Inside a sand-filled fuse, this part carries 5 A from the flat end of a 9 mm brass cap on the wound core to the copper cap that closes the barrel. Taking the brass cap's end as zero, the copper cap's floor lies between 4.75 and 5.21 mm, has a 9 mm hole, and offers a flat 14.9 mm across on its outer side for a weld; only 0.4 mm of height is free above it. The barrel's bore is 14 mm up to 3.45 mm and widens beyond. While the core is pushed in, this part has to guide it, and it must locate the core lengthwise before the outer joint is made. Sand is later poured through the same hole. Keep the current under 3.5 A/mm²; 60,000 a year.

One strip can conduct, guide and locate if it is bent into a U. It is 0.3 mm brass from a progressive die, left bare for spot welds, with a pad of 6 by 5.4 mm for the weld on the core's cap.

The two legs are 4 mm wide and 7.6 mm over both. Upright, they pass through the 9 mm hole with 0.2 mm at the corners; round tips help them find it. They are then folded outward to 14.5 mm and welded. Together they have 2.4 mm², or 2.1 A/mm². The 7 mm between them stays open for sand.

Each leg carries a wing 11 mm wide and 3 mm high. Over their corners the wings measure 13.4 mm, so they ride in the bore with 0.3 mm a side. Their tops stand at 4.55 mm, 0.2 mm under the copper cap, which locates the core. The bends have an inside radius of one strip thickness.

The part in build123d (millimetres):

```python
"""Connector."""

from build123d import *

LENGTH = 142
FERRULE_T = 0.61  # stock gauge
BOND = 0.1  # between each cap and its ceramic seat, a side
CAP_T = 0.46
DISH_DEPTH = 0.7
CAP_END = LENGTH / 2 - FERRULE_T
CORE_L = 128
CORE_CAP_T = 0.38
CORE_CAP_END = CORE_L / 2 + BOND + CORE_CAP_T
STRIP_W, STRIP_T, STRIP_R, TAB_CORNER_R = 4, 0.3, 0.3, 1.8
OVER_LEGS, OVER_TABS = 7.6, 14.5
WING_W, WING_L, WING_R, WING_ROOT_R, END_PLAY = 11, 3, 1, 0.15, 0.2
PAD_W, PAD_L = 6, 5.4  # pad for the spot weld
PAD_CHAMFER = (PAD_W - STRIP_W) / 2
TAB_HEIGHT = CAP_END - DISH_DEPTH - CORE_CAP_END
WING_TOP = TAB_HEIGHT - CAP_T - END_PLAY


def corner(sketch, x, y):
    """The vertex of a sketch at that place."""
    return sketch.vertices().sort_by_distance((x, y))[0]


leg, tip, top = OVER_LEGS / 2, OVER_TABS / 2, TAB_HEIGHT + STRIP_T
with BuildPart() as connector:
    with BuildSketch(Plane.YZ) as side:
        Polygon((0, 0), (leg, 0), (leg, TAB_HEIGHT), (tip, TAB_HEIGHT), (tip, top), (leg - STRIP_T, top),
                (leg - STRIP_T, STRIP_T), (0, STRIP_T), align=None)
        for inside, outside in (((leg - STRIP_T, STRIP_T), (leg, 0)), ((leg, TAB_HEIGHT), (leg - STRIP_T, top))):
            fillet(corner(side, *inside), STRIP_R)
            fillet(corner(side, *outside), STRIP_R + STRIP_T)
        mirror(about=Plane.YZ)
    extrude(amount=STRIP_W / 2, both=True)
    corners = connector.edges().filter_by(Axis.Z).group_by(Axis.Y)
    fillet(corners[0] + corners[-1], TAB_CORNER_R)
    with BuildSketch() as pad:
        Rectangle(PAD_W, PAD_L)
        chamfer(pad.vertices(), PAD_CHAMFER)
    extrude(amount=STRIP_T)
    with BuildSketch(Plane.XZ.offset(-leg), Plane.XZ.offset(leg - STRIP_T)):
        with Locations((0, WING_TOP - WING_L / 2)):
            RectangleRounded(WING_W, WING_L, WING_R)
    extrude(amount=STRIP_T)
    roots = connector.edges(Select.LAST).filter_by(Axis.Y).group_by(lambda edge: abs(edge.center().X))[0]
    fillet(roots, WING_ROOT_R)

result = connector.part
```
